This small latch holds a drive tray's handle shut. Datum: its vertical pin, 1.45 mm in diameter; x to the right, y rearward.

A button with a slot 2.0 mm wide and 3.4 mm high, at x −7.7, y −1.2, moves 2.4 mm rearward and must free the handle; a spring behind the button brings both back. The handle's end has a window 7.4 mm high, y −9.0 to −6.45. The wall to be held lies behind that window and begins at x −0.95. It moves forward to open, and must push the latch aside by itself when it closes.

The pin is held in pads 8.4 mm apart, above and below. A tug on the shut handle may load the latch with 50 N and must not open it. It works dry, without grease, for the life of the server. 200,000 a year.

The button moves rearward but the hook has to move sideways, so the part is a bell crank. The 7.7 mm arm and 2.4 mm of travel turn it about 18°, which swings the hook clear by more than 0.5 mm even with the play in the slot.

I mould it in acetal, which slides dry on plastic and zinc. The hub fills the space between the pads with 0.1 mm of play at each end, and its bore is 1.6 mm.

The hook is 6 mm high and overlaps the handle's wall by about 1.25 mm. Its holding face is square to the pull and nearly in line with the pin, so 50 N has almost no lever arm to turn it. The stem, 1.7 mm wide, then sees about 37 MPa in bending and tension, below acetal's yield of some 65.

A ramp on the hook's front lets the closing handle push it aside. The arm ends in a 1.8 mm round knuckle.

The part in FreeCAD (millimetres):

```python
"""Latch pawl, drawn in the tray's frame: the pin's axis stands at PAWL_AT, not at the origin, and z = 0 is midway between the pads."""

import math

import FreeCAD as App
import Part
from FreeCAD import Vector

LEAST_DRAFT = 0.6
PLAY = 0.2
BUTTON_TRAVEL = 2.4
PAWL_AT = (-15.6, 4.2)
PAWL_BORE = 1.6
PAWL_HUB_D = 3.8
PAWL_H = 6
PAWL_ARM_H = 3
THRUST_Z = 4.2
KNUCKLE_AT, KNUCKLE_D = (-23.3, PAWL_AT[1] - BUTTON_TRAVEL / 2), 1.8
HOOK_Y, HOOK_TIP, STEM_X = (-4.5, -2.5), -15.3, (-18.6, -16.9)
GRILLE_X = (-16.6, 14.4)


(px, py), (kx, ky), (front, catch) = PAWL_AT, KNUCKLE_AT, HOOK_Y
fillet_r = GRILLE_X[0] - STEM_X[1]

z = -PAWL_H / 2
outline = Part.makePolygon([
    Vector(STEM_X[1] + fillet_r, catch, z),
    Vector(HOOK_TIP, catch, z),
    Vector(HOOK_TIP, catch - 0.5, z),
    Vector(STEM_X[1], front, z),
    Vector(STEM_X[0], front, z),
    Vector(STEM_X[0], 0, z),
    Vector(px - 1.7, py, z),
    Vector(px + 1.2, py - 1, z),
    Vector(STEM_X[1], 0, z),
    Vector(STEM_X[1], catch + fillet_r, z),
])
bend = fillet_r * (1 - math.sqrt(0.5))
fillet = Part.Arc(
    Vector(STEM_X[1], catch + fillet_r, z),
    Vector(STEM_X[1] + bend, catch + bend, z),
    Vector(STEM_X[1] + fillet_r, catch, z),
).toShape()
hook = Part.Face(Part.Wire(outline.Edges + [fillet])).extrude(Vector(0, 0, PAWL_H))

hub_h = THRUST_Z - PLAY / 2
hub_r = PAWL_HUB_D / 2
end_r = hub_r - hub_h * math.tan(math.radians(LEAST_DRAFT))
hub_top = Part.makeCone(hub_r, end_r, hub_h, Vector(px, py, 0), Vector(0, 0, 1))
hub_bottom = Part.makeCone(hub_r, end_r, hub_h, Vector(px, py, 0), Vector(0, 0, -1))
hub = hub_top.fuse(hub_bottom)

z = -PAWL_ARM_H / 2
arm = Part.Face(Part.makePolygon([
    Vector(px, py + 1.3, z),
    Vector(kx, ky + 0.6, z),
    Vector(kx, ky - 0.6, z),
    Vector(px, py - 1.3, z),
    Vector(px, py + 1.3, z),
])).extrude(Vector(0, 0, PAWL_ARM_H))
knuckle = Part.makeCylinder(KNUCKLE_D / 2, PAWL_ARM_H, Vector(kx, ky, z))
bore = Part.makeCylinder(PAWL_BORE / 2, 2 * THRUST_Z, Vector(px, py, -THRUST_Z))

result = hook.fuse(hub).fuse(arm.fuse(knuckle)).cut(bore).removeSplitter()
Part.show(result)
```
